The job is to seal the lid of a nitrogen manifold at 0.8 bar.

The gas pocket, seen from above and centred on the datum, has three parallel channels, 9 mm wide with round ends. Their end centres are 79.5 mm apart, and the channels lie at 26.5 mm pitch. A cross channel 6 mm wide joins their middles.

One closed groove, 4.5 mm wide and 1.2 mm deep, runs round this pocket, 0.8 mm outside its edge. Where it turns from the cross channel into the others, the groove's centre line bends at about 3 mm radius. Twelve screws pull the lid down until metal meets metal, so the groove's depth sets the squeeze.

The manifold hangs over warm solvent vapour, and the lid comes off for cleaning now and then. One goes into each of 1,000 instruments a year.

One closed loop seals the whole pocket, so there is no joint to leak. Silicone is soft enough to seal under a thin lid. The loop is die-cut from flat sheet, which gives this winding shape without a mould.

The sheet is 1.5 mm thick. When the lid seats, it is pressed to 1.2 mm, a squeeze of 20%.

The strip is 3 mm wide on the groove's centre line. Rubber keeps its volume, so under the lid it spreads to 3 × 1.5 / 1.2 = 3.75 mm. The 4.5 mm groove has room for that, and the lid can close fully. A strip as wide as the groove would fill it before the metal met. Overall the loop measures 97.6 × 71.1 mm.

The part in CadQuery (millimetres):

```python
"""Gasket."""

import cadquery as cq

PITCH = 26.5
GASKET_T = 1.5
GASKET_W = 3
RECESS_W = 4.5
RECESS_LAND, RECESS_BEND = 0.8, 6  # a wall keeps the gasket out of the channels
ROWS = [(0, j * PITCH) for j in (-1, 0, 1)]
CHANNEL_W = 9
CROSS_W = 6


def gallery(margin=0):
    """Three parallel channels, joined by a fourth; or the line `margin` outside them."""
    width = CHANNEL_W + 2 * margin
    cross = cq.Workplane("XY").rect(CROSS_W + 2 * margin, 2 * PITCH).extrude(GASKET_T)
    plan = (
        cq.Workplane("XY")
        .pushPoints(ROWS)
        .slot2D(3 * PITCH + width, width)
        .extrude(GASKET_T)
        .union(cross)
    )
    if margin:
        corners = cq.selectors.BoxSelector(
            (-PITCH, -2 * PITCH, -GASKET_T), (PITCH, 2 * PITCH, 2 * GASKET_T)
        )
        plan = plan.edges("|Z").edges(corners).fillet(RECESS_BEND - margin)
    return plan


def gasket_track(width):
    middle = RECESS_LAND + RECESS_W / 2
    return gallery(middle + width / 2).cut(gallery(middle - width / 2))


result = gasket_track(GASKET_W)
```
